- Holds a small upright screw drive, which raises and lowers an ultrasound lens.
- Datum: the base's top face and the upright sound axis.
- The drive's flat back, 66 mm wide, lies 69 mm to the right of the axis. Its four M4 screws come from the left, at 10 mm to either side of the middle and at heights of 78 and 120 mm, and reach 8 mm past that back.
- A transformer sits on the opposite side, on two M3 screws, 26 mm to either side at a height of 116 mm.
- Two M5 screws come up through the base, 74 mm from the axis and 22 mm to either side.
- Load: 20 N up or down on the sound axis. The lens, up to 164 mm above the base, may shift sideways by 0.1 mm.
- Indoors, near water. 40 needed a year.

The load acts beside the post, so it bends it: 20 N x 74 mm = 1480 N mm. I use an upright plate of 6061, 66 mm wide, 10 mm thick and 128 mm high, milled and anodised.

Below the drive's first screws, 78 mm of the plate is free to bend. With I = 66 x 10³ / 12 = 5500 mm⁴, it leans by 0.0003 rad there, and the lens shifts about 0.04 mm. At 5 mm thick the shift would be eight times larger, past the limit.

The 10 mm also gives the drive's M4 screws full threads, and leaves room for M5 threads in the foot edge. Those two screws share at most 1480 / 5 + 20 = 316 N, which is little for M5. The width matches the drive's back, so the drive is supported right across. All faces are flat, and every hole is drilled from one of two directions.

The part in OpenSCAD (millimetres):

```openscad
// Focus post. The origin lies on the base's top face, 57 mm to the right of the sound axis; x runs to the right, z up.

$fn = 96;
eps = 0.01;

FLOOR = 50;
FOCUS_BED = 88;
AXIS_W = 66;
BED_T = 12;
BED_HOLES = [for (x = [FOCUS_BED / 2 - 21, FOCUS_BED / 2 + 21], y = [-10, 10]) [x, y]];
BEAM_T = 10;
FOCUS_MOTOR_END = 105;
FOCUS_POST_FEET = [-22, 22];
POST_H = 128;
M5_PITCH = 0.8;


module block(x0, x1, y0, y1, z0, z1) {
    translate([x0, y0, z0])
        cube([x1 - x0, y1 - y0, z1 - z0]);
}

// A hole up along z from the origin.
module hole(d, depth = 15) {
    translate([0, 0, -eps])
        cylinder(d = d, h = depth + eps);
}

// A blind thread, drilled three pitches deeper.
module tapped(size, pitch, depth) {
    hole(size, depth);
    hole(size - pitch, depth + 3 * pitch);
}


difference() {
    block(BED_T, BED_T + BEAM_T, -AXIS_W / 2, AXIS_W / 2, 0, POST_H);

    for (p = BED_HOLES)
        translate([BED_T, p[1], FOCUS_MOTOR_END + p[0] - FLOOR])
            rotate([0, 90, 0])
                hole(4);

    for (y = [-26, 26])
        translate([BED_T, y, 116])
            rotate([0, 90, 0])
                hole(3);

    for (y = FOCUS_POST_FEET)
        translate([BED_T + BEAM_T / 2, y, 0])
            tapped(5, M5_PITCH, 10);
}
```
